- Takes drive from a spur gear, through a housing wall, to a long shaft in a robot's forearm.
- Datum: the gear's outer face, at 0; distances run inwards.
- Gear: 0 to 38 mm, bore 20 mm, pitch diameter 70 mm. Its teeth may sit as near the outer end as 6 to 18 mm.
- Bearing 6004 (20 × 42 × 12) at 38 to 50 mm, its outer ring held in the housing. Bearing 6804 (20 × 32 × 7) at 79 to 86 mm.
- Between them the housing's bore is 32 mm.
- A sliding coupling, 20 mm bore, reaches over the shaft from 91 mm; the next shaft begins at 117 mm.
- A plate stands 5 mm outside the gear.
- 15 N m peak, 3,600 rpm, reversing.
- 600 a year.

The peak tooth force is 15 / 0.035 = 430 N, or 460 N with its radial part. It acts 32 mm outside the first bearing's middle, so bending there is 15 N m, only about 19 MPa in a 20 mm shaft. The bearings set the diameter, not the strength, and plain C45 is enough.

Between the bearings I leave a 25 mm collar, 29 mm long, as a shoulder for both inner rings. That is the size of the bright bar, so the collar needs no turning. The gear is pushed on against the first bearing's ring and kept by a circlip in a groove just outside it. Two 20 mm keyseats, 6 mm wide, carry the torque into the gear and out to the coupling.

The stub ends at 116 mm, 1 mm short of the next shaft. It is turned end for end, the keyseats are milled, and the seats are ground between centres, so that they run true to one another.

CAD program (CadQuery, mm):

```python
"""Rear stub. z runs inwards along its axis; the gear's outer face, from which the brief measures, lies at z = 176."""

import cadquery as cq

LEAD = 0.5
JOURNAL = 0.01
SHAFT_D = 20
JOURNAL_D = SHAFT_D + JOURNAL
REAR_GEAR_X = 176
REAR_GEAR_LONG = 38
REAR_BOSS_END = 262

B6004_WIDE = 12
B6804_WIDE = 7
CLIP_GROOVE_D, CLIP_GROOVE_WIDE = 19, 1.3  # DIN 471: groove, groove's width
KEY_WIDE, KEY_DEEP = 6, 3.5  # DIN 6885 by shaft: width, depth in the shaft
KEY_LONG = 20

REAR_BEARING = REAR_GEAR_X + REAR_GEAR_LONG
COLLAR_D = 25  # bright bar
REAR_STUB_START = REAR_GEAR_X - 3
REAR_STUB_END = REAR_BOSS_END + 30
COLLAR_START = REAR_BEARING + B6004_WIDE
COLLAR_END = REAR_BOSS_END - B6804_WIDE

shaft = (
    cq.Workplane("XY", origin=(0, 0, REAR_STUB_START))
    .circle(JOURNAL_D / 2)
    .extrude(REAR_STUB_END - REAR_STUB_START)
    .edges("%CIRCLE")
    .chamfer(LEAD)
)
collar = (
    cq.Workplane("XY", origin=(0, 0, COLLAR_START))
    .circle(COLLAR_D / 2)
    .extrude(COLLAR_END - COLLAR_START)
    .edges("%CIRCLE")
    .chamfer(LEAD)
)

# The groove for a circlip that bears at the gear's outer face
clip_groove = (
    cq.Workplane("XY", origin=(0, 0, REAR_GEAR_X - CLIP_GROOVE_WIDE))
    .circle(SHAFT_D)
    .circle(CLIP_GROOVE_D / 2)
    .extrude(CLIP_GROOVE_WIDE)
)

# Keyseats on the +x side of the shaft, DIN 6885 A
keyseats = (
    cq.Workplane("YZ", origin=(SHAFT_D / 2 - KEY_DEEP, 0, 0))
    .pushPoints([(0, REAR_GEAR_X + REAR_GEAR_LONG / 2), (0, REAR_STUB_END - 14)])
    .slot2D(KEY_LONG, KEY_WIDE, 90)
    .extrude(KEY_DEEP + 1)
)

result = shaft.union(collar).cut(clip_groove).cut(keyseats)
```
